Rain and wash spray must be kept off a drone's satellite receiver, which looks at the sky through this part. Measured from the underside of a round base 66.8 mm across and 4 mm thick, the receiver's 46 mm round board lies at 14 mm and its 25 mm square antenna ends at 19 mm; the base has three holes for 2.2 x 6.5 mm tapping screws at 29 mm radius, whose heads bear 2 mm up from its underside. There is no load beyond wind and handling, and 150 are needed a year.

Satellite signals must pass, so the cap is plastic: PA12, printed and painted. It is a low dome 72 mm across and 23 mm high with a wall of about 2 mm. The rounded top sheds water and still clears the corners of the antenna.

The base slips inside the mouth and ends flush with the rim. The room all round it is 0.6 mm there, and narrows to 0.4 mm at the top of the base as the wall leans in. That gap faces down; it keeps spray off but is no seal.

Three bosses, 6 mm across, stand on the base at 4 mm height, and short webs tie them to the wall. Their inner sides are 26 mm from the axis, 3 mm clear of the board. The screws come from below and reach 4.5 mm into 1.8 mm pilot holes that are 7 mm deep, so the dome has no holes on top.

The model, in FreeCAD:

```python
"""Puck cap."""

import FreeCAD as App
import Part
from FreeCAD import Vector

WALL = 2
PUCK_R, PUCK_H, PUCK_FLOOR = 36, 23, 4
PUCK_SIDE = ((36, 0), (35.3, 8), (33, 15), (28, 20), (18, 22.3), (0, 23))
PUCK_SCREW_R = 29
Z = Vector(0, 0, 1)


def spline(points):
    curve = Part.BSplineCurve()
    curve.interpolate(Points=points, InitialTangent=Vector(0, 0, 1), FinalTangent=Vector(-1, 0, 0))
    return curve.toShape()


inside = [(PUCK_R - WALL, 0), *[(r - WALL, z - WALL * z / PUCK_H) for r, z in PUCK_SIDE[1:-1]], (0, PUCK_H - WALL)]
outer, inner = [[Vector(r, 0, z) for r, z in curve] for curve in (PUCK_SIDE, inside)]
profile = Part.Wire([
    spline(outer),
    Part.makeLine(outer[-1], inner[-1]),
    spline(inner),
    Part.makeLine(inner[0], outer[0]),
])
cap = Part.Face(profile).revolve(Vector(0, 0, 0), Z, 360)

# screw bosses
center = Vector(PUCK_SCREW_R, 0, PUCK_FLOOR)
boss = Part.makeCylinder(3, 10, center).fuse(Part.makeBox(5.5, 3, 6, center - Vector(0, 1.5, 0)))
hole = Part.makeCylinder(1.8 / 2, 7, center)
for angle in (90, 210, 330):
    cap = cap.fuse(boss.rotated(Vector(0, 0, 0), Z, angle))
    cap = cap.cut(hole.rotated(Vector(0, 0, 0), Z, angle))

result = cap.removeSplitter()
Part.show(result)
```
